Four small air cylinders bend the fingers of a powered hand. Each needs an end piece that joins its rod to the finger's crank, so four a year.

The cylinder rod is 3 mm with an M3 thread, locked by a thin nut 1.5 mm high. The crank ends in an eye 5 mm thick and 4 mm in radius, with a bronze bush for a 3 mm pin. The pin's grip, from head to clip, is 10.1 mm. The crank swings about 80 degrees relative to the rod.

With the rod fully in, the pin's axis lies 17.3 mm ahead of the cylinder's nose; part and nut must fit between. Neighbouring fingers are 20 mm apart. The cylinder pushes with 17 N, but a tug at the fingertip puts up to 226 N through the rod, either way.

The pin's grip gives the width, 10 mm, which leaves 0.1 mm of end play. A slot of 5.2 mm takes the 5 mm eye and leaves two cheeks of 2.4 mm. The slot reaches 6.5 mm behind the pin, so the 4 mm eye swings with 2.5 mm to spare.

Behind the slot come 6 mm of metal, tapped M3 right through for the rod. That makes 12.5 mm from pin to rear face. With the nut it is 14 mm, and 3.3 mm stay free at the cylinder's nose.

The body is 7 mm high, rounded about the pin. At the pin hole both cheeks together have 2 x 2.4 x 4 = 19 mm², so 226 N gives 12 MPa; the pin presses on the cheeks with about 16 MPa. Aluminium 6061-T6 is ample for that, and light on a moving rod. I mill it from bar and ream the pin hole through both cheeks in one pass, with one small lead-in on the side where the pin enters.

The part in build123d (millimetres):

```python
"""Rod clevis."""

import math
from collections import namedtuple
from build123d import *

PITCH = {2: 0.4, 2.5: 0.45, 3: 0.5, 4: 0.7, 5: 0.8, 6: 1}  # ISO metric coarse
LEAD_IN = 0.3
DRILL_POINT = 118
PIN_D = 3
FORK_W = 10
FORK_SLOT = 5.2
CLEVIS_L = 12.5
CLEVIS_R = 3.5
CLEVIS_THROAT = 6.5
CYL_ROD = 3
PX = (1, 0, 0)
NY = (0, -1, 0)
UP = (Align.CENTER, Align.CENTER, Align.MIN)


def facing(at, way, x_dir=None):
    """A place at a point, with its Z along way."""
    return Location(Plane(origin=at, x_dir=x_dir, z_dir=way))


Bore = namedtuple("Bore", "kind at way d depth sink blind")


def reamed(at, way, d, depth, sink=0, blind=False):
    return Bore("ream", at, way, d, depth, sink, blind)


def tapped(at, way, d, depth, blind=False):
    return Bore("tap", at, way, d, depth, 0, blind)


def pilot(bore):
    """Diameter and full depth of the drill that goes before a tap or reamer."""
    if bore.kind == "tap":
        return round(bore.d - PITCH[bore.d], 2), bore.depth + 2 * PITCH[bore.d] * bore.blind
    return (round(bore.d - 0.19, 1), bore.depth + bore.blind) if bore.kind == "ream" else (bore.d, bore.depth)


def rod(at, way, d, long, mode=Mode.ADD):
    with Locations(facing(at, way)):
        Cylinder(d / 2, long, align=UP, mode=mode)


def slab(x, y, z, mode=Mode.ADD):
    """A box between two values on each axis; a single number is a width about the middle."""
    spans = [sorted(v) if isinstance(v, tuple) else (-v / 2, v / 2) for v in (x, y, z)]
    with Locations(tuple(low for low, high in spans)):
        Box(*(high - low for low, high in spans), align=Align.MIN, mode=mode)


def cut(bores):
    for bore in bores:
        rod(bore.at, bore.way, bore.d, bore.depth, Mode.SUBTRACT)
        with Locations(facing(bore.at, bore.way)):
            if bore.sink:
                Cone(bore.sink / 2, bore.d / 2, (bore.sink - bore.d) / 2, align=UP, mode=Mode.SUBTRACT)
            if bore.blind:
                d, depth = pilot(bore)
                Cylinder(d / 2, depth, align=UP, mode=Mode.SUBTRACT)
                with Locations((0, 0, depth)):
                    Cone(d / 2, 0, d / 2 / math.tan(math.radians(DRILL_POINT / 2)), align=UP, mode=Mode.SUBTRACT)


CLEVIS_BORES = [reamed((0, FORK_W / 2, 0), NY, PIN_D, FORK_W, sink=PIN_D + 2 * LEAD_IN), tapped((-CLEVIS_L, 0, 0), PX, CYL_ROD, CLEVIS_L - CLEVIS_THROAT)]

with BuildPart() as clevis:
    with BuildSketch(Plane.XZ):
        Circle(CLEVIS_R)
        Rectangle(CLEVIS_L, 2 * CLEVIS_R, align=(Align.MAX, Align.CENTER))
    extrude(amount=FORK_W / 2, both=True)
    slab((-CLEVIS_THROAT, CLEVIS_L), FORK_SLOT, 2 * FORK_W, Mode.SUBTRACT)
    cut(CLEVIS_BORES)

result = clevis.part
```
